Here is the small carrier that puts an encoder's glass disc on a motor shaft. Count z from the shoulder where the shaft steps down to its ground tail.

The tail is 13.99 across and ends at z 6.5. It has an M4 thread in its middle and a 2 mm dowel at radius 4.9, which stands out 1.8. The glass disc is 42 × 18 × 1, and its upper face belongs at z 10.5. A ring magnet, 14 × 8 × 2 and magnetised across, must lie level with that face for sensors above; the button-head M4 screw fits inside it. Around all this is a free space 46 wide from z 0.5.

The disc's track must run true at 3,000 rpm, and the carrier must always go back at the same angle. We make 4,000 motors a year, with one each.

Running true decides how this is made. The socket for the tail and the seat for the disc are turned in one chucking, so they share an axis. The material is 6061-T6, which is light and does not short the magnet's field.

The hub is 10 long. Its 14 mm socket is 6 deep and seats on the shaft's end, which leaves 0.5 to the shoulder, so only one face sets the height. A flange 25 across and 2 thick carries the glass, and a 17.96 collar enters its bore with room for centring it in a jig before the glue sets.

On top, a cup 14.06 wide and 2 deep takes the magnet. Between cup and socket a 2 mm web remains for the M4 screw. The dowel passes through a 2.05 hole in this web and, standing out 1.8, ends just below the magnet.

The model, in CadQuery:

```python
"""Encoder hub. Centred on the shaft's ground tail, and clocked by a dowel.

z = 0 is the socket's open end, 0.5 above the shaft's shoulder. Sizes that end in _AT or _END count from the motor's flange face, 174 below that shoulder.
"""

import cadquery as cq

CLEAR = {3: 3.4, 4: 4.5, 5: 5.5, 6: 6.6}
COVER_AT = 165
COVER_SPIGOT_H = 7
TAIL_D = 14
TAIL_END = 180.5
BASE_AT = COVER_AT + COVER_SPIGOT_H
BASE_H = 15.2
PIN_HOLE = 2.05
HUB_PIN_R = 4.9
CODE_T = 1
READ_GAP = 1.8
CODE_HUB_D, CODE_HUB_AT, CODE_FLANGE_D, CODE_FLANGE_T = 18, 174.5, 25, 2
TURN_MAGNET = (8, 14, 2)
SENSOR_T = 0.9
BOARD_AT = BASE_AT + BASE_H
CODE_HUB_END = BOARD_AT - SENSOR_T - READ_GAP
CODE_AT, MAGNET_AT = CODE_HUB_END - CODE_T, CODE_HUB_END - TURN_MAGNET[2]

CODE_HUB_L, CODE_SEAT, CODE_SOCKET, CODE_CUP = (z - CODE_HUB_AT for z in (CODE_HUB_END, CODE_AT, TAIL_END, MAGNET_AT))
CODE_HUB_OUTSIDE = [
    (CODE_HUB_D / 2 - 0.3, 0), (CODE_HUB_D / 2, 0.3), (CODE_HUB_D / 2, CODE_SEAT - CODE_FLANGE_T), (CODE_FLANGE_D / 2, CODE_SEAT - CODE_FLANGE_T), (CODE_FLANGE_D / 2, CODE_SEAT),
    (CODE_HUB_D / 2 - 0.02, CODE_SEAT), (CODE_HUB_D / 2 - 0.02, CODE_HUB_L - 0.3), (CODE_HUB_D / 2 - 0.3, CODE_HUB_L)]
CODE_HUB_CUP = [(TURN_MAGNET[1] / 2 + 0.03, CODE_HUB_L), (TURN_MAGNET[1] / 2 + 0.03, CODE_CUP), (CLEAR[4] / 2, CODE_CUP)]
CODE_HUB_BORE = [(TAIL_D / 2 + 0.3, 0), (TAIL_D / 2, 0.3), (TAIL_D / 2, CODE_SOCKET)]

hub = (
    cq.Workplane("XZ")
    .polyline([*CODE_HUB_OUTSIDE, *CODE_HUB_CUP, (CLEAR[4] / 2, CODE_SOCKET), *CODE_HUB_BORE[::-1]])
    .close()
    .revolve(360, (0, 0), (0, 1))
)
hub = hub.cut(cq.Workplane("XY").moveTo(HUB_PIN_R, 0).circle(PIN_HOLE / 2).extrude(CODE_HUB_L))

result = hub
```
